This is the core of a drive wheel on an indoor service robot; 300 are needed a year. A polyurethane tyre, 150 mm outside, 32 mm wide and at least 6 mm thick, is moulded straight onto it. The datum is the shoulder that its inner face sits against, a 20 mm spacer: from there a 15 mm axle runs out 21.5 mm, with a 5 x 5 x 18 mm round-ended key centred at 10 mm and standing 2 mm proud, and an M6 thread in its end for a cap screw with an 18 mm washer and lock washers, a stack 9.4 mm high. The tyre spans 0 to 32 mm from the datum, and nothing may stand out beyond it. The wheel carries 100 N, 300 N in a shock, and up to 8 N m of torque.

The hub has to centre the tyre, pass 8 N m through a small key and hide its end screw. It is round, so I turn it from a slug of 6061-T6, then drill it and broach the keyway.

- **Rim:** 136 mm across and 32 wide, which leaves the tyre 7 mm thick.
- **Web:** 22 mm thick from the inner face. The axle ends 0.5 mm short of it, so the washer clamps the hub and not the axle.
- **Recess:** 122 mm across and 10 deep in the outer face. The 9.4 mm screw stack stays 0.6 mm inside.
- **Key:** 8 N m at a radius of 7.5 mm is 1,070 N. On 2 x 13 mm of straight flank that is 41 MPa, low for this alloy.
- **Holes:** six of 25 mm on a 38 mm radius take out about 175 g. They leave 13 mm between neighbours, and the keyway points between two of them.

CAD program (CadQuery, mm):

```python
"""Wheel hub."""

import cadquery as cq

WHEEL_W = 32
RIM_D = 136
HUB_WEB = 22
AXLE_D = 15
KEY = 5
KEY_DEPTH = (3, 2.3)
HUB_HOLE = 25
EDGE = 0.5

recess = cq.Workplane("XY", origin=(0, 0, HUB_WEB)).circle(RIM_D / 2 - 7).extrude(WHEEL_W - HUB_WEB)
keyway = cq.Workplane("XY").box(AXLE_D / 2 + KEY_DEPTH[1], KEY, HUB_WEB, centered=(False, True, False))
holes = cq.Workplane("XY").polarArray(38, 30, 360, 6).circle(HUB_HOLE / 2).extrude(HUB_WEB)

result = (
    cq.Workplane("XY")
    .circle(RIM_D / 2)
    .circle(AXLE_D / 2)
    .extrude(WHEEL_W)
    .cut(recess)
    # outer corners of the turned section
    .faces("<Z or >Z")
    .edges()
    .chamfer(EDGE)
    # top of the axle bore
    .edges(cq.selectors.RadiusNthSelector(0))
    .edges(">Z")
    .chamfer(EDGE)
    .cut(keyway)
    .cut(holes)
)
```
